Each end of a snow tiller's rotor needs a housing that holds its bearing and keeps snow out. The rotor turns at 1,000 rpm, and a jammed tooth puts up to 17 N across the bearing.

Zero is the inner face of the tiller's end plate, outward positive. The plate is 2 mm thick, with a 15 mm hole on the rotor's axis and two M2 threads 10 mm either side of it. The bearing, 13 mm across and 5 wide, with a seal in each face, is already pressed on the shaft and occupies 0 to 5 mm; the shaft ends flush with it. The rotor needs 0.4 mm of end play over both ends. The housing may reach 12 mm outward. 50 a year.

The bearing comes already fixed to the shaft, so the cap must slide over it and locate it without gripping. I turn it from 6061 bar. Pilot and bearing seat are concentric, so the plate's hole centres the rotor.

The pilot is 14.96 mm across and fills the plate's 2 mm. The seat is 13.01 across and 5.2 deep, which gives 0.2 mm of end play here and the same at the other end. Beyond it a smaller recess, 11 mm across, keeps the floor off the inner ring and the shaft's end. The outer end is a closed wall 2 mm thick, so no seal is needed on that side.

A flange 25 mm across and 2 thick takes two M2 screws. The body outside it is 15.6 across, which just clears their 4 mm heads. The cap ends at 8 mm with a chamfer, so little stands out to catch on snow.

The model, in FreeCAD:

```python
"""Bearing cap. Its pilot centres it in the end plate."""

import FreeCAD as App
import Part
from FreeCAD import Vector

CLEAR = {2: 2.4, 2.5: 2.9, 3: 3.4, 4: 4.2}
BEARING_D = 13
BEARING_W = 5
PLATE_T = 2
CAP_SCREW_X, CAP_FLANGE, CAP_PILOT = 10, 2, 15
SIDES = (1, -1)
Z = Vector(0, 0, 1)


def half_section(points):
    """The sketch of a turned piece, as (radius, z)."""
    corners = [Vector(r, 0, z) for r, z in points]
    return Part.Face(Part.makePolygon(corners + corners[:1]))


def holes(d, starts, way, depth):
    return [Part.makeCylinder(d / 2, depth, Vector(*p), way) for p in starts]


CAP_PILOT_R, CAP_FACE = CAP_PILOT / 2 - 0.02, PLATE_T + CAP_FLANGE
CAP_SEAT_R, CAP_SEAT_L = BEARING_D / 2 + 0.005, BEARING_W + 0.2  # an H7 seat, in which the bearing slides and has end play
BEARING_CAP = [(BEARING_D / 2 + 0.2, 0), (CAP_PILOT_R - 0.3, 0), (CAP_PILOT_R, 0.3), (CAP_PILOT_R, PLATE_T), (12.5, PLATE_T), (12.5, CAP_FACE), (7.8, CAP_FACE), (7.8, 7), (6.8, 8), (0, 8),
               (0, 6), (5.5, 6), (5.5, CAP_SEAT_L), (CAP_SEAT_R, CAP_SEAT_L), (CAP_SEAT_R, 0.2)]

part = half_section(BEARING_CAP).revolve(Vector(0, 0, 0), Z, 360)
part = part.cut(holes(CLEAR[2], [(k * CAP_SCREW_X, 0, PLATE_T) for k in SIDES], Z, CAP_FLANGE))

result = part
Part.show(result)
```
